A block slides up and down a post on top of a model helicopter's rotor, and this cap closes the post. It also has to end the block's upward travel.

Datum: the centre of the post's top face.
- Post: 5.42 mm across, with a 1.35 mm pilot hole down its middle.
- Sliding block: a ring with a 5.5 mm bore and 8.1 mm outside. Its top must stop 4 mm below the datum.
- Should all servos stall at full travel, the block pushes up with 36 N.
- The flybar's parts move underneath. More than 5 mm from the axis, stay no lower than 2 mm below the datum.
- It spins at 2,100 rpm, so it must run true, and it comes off whenever the head is serviced.
- 30,000 a year.

The cap does its work with a skirt. It hangs 4 mm down the post and stops the block there. Its lower face is a ring from about 5.6 to 7.5 mm across, which lies wholly over the block's own end. The 36 N press on 19 mm² of it, or 1.9 MPa, so plain PA6 is enough and glass filling isn't needed.

The skirt's bore is 0.1 mm larger than the post, which centres the cap, and it opens slightly downward so that it leaves the mould's core. A 1.9 mm hole through the middle takes a tapping screw into the post. The top is flat round that hole to seat the screw's head.

From there a shallow dome falls to a rim 18.6 mm across. The rim's underside ends 1.2 mm below the post's top, above the flybar's moving parts. The whole piece is round, and so needs no balancing of its own.

The part in CadQuery (millimetres):

```python
"""Head button. Origin on top of the post. Its skirt ends the flybar's travel."""

import cadquery as cq

CLEAR = 1.9
FLYBAR_Z = 181
HUB_TOP = 192
FLYBAR_TRAVEL = 3
BLOCK_H = 8
BLOCK_BORE = 5.5
POST_PLAY = 0.08
HUB_POST_D, BLOCK_REACH = BLOCK_BORE - POST_PLAY, FLYBAR_TRAVEL + BLOCK_H / 2
BUTTON_D, BUTTON_T = 18.6, 1.3

skirt, r = FLYBAR_Z + BLOCK_REACH - HUB_TOP, HUB_POST_D / 2 + 0.05
rim = (BUTTON_D / 2, -0.1)

result = (
    cq.Workplane("XZ")
    .moveTo(CLEAR / 2, BUTTON_T)
    .lineTo(2.2, BUTTON_T)
    .tangentArcPoint(rim, relative=False)
    .lineTo(rim[0] - 0.1, -1.2)
    .lineTo(r + 1.1, -0.6)
    .lineTo(r + 1, skirt)
    .lineTo(r + 0.06, skirt)
    .lineTo(r, 0)
    .lineTo(CLEAR / 2, 0)
    .close()
    .revolve(360, (0, 0, 0), (0, 1, 0))
)
```
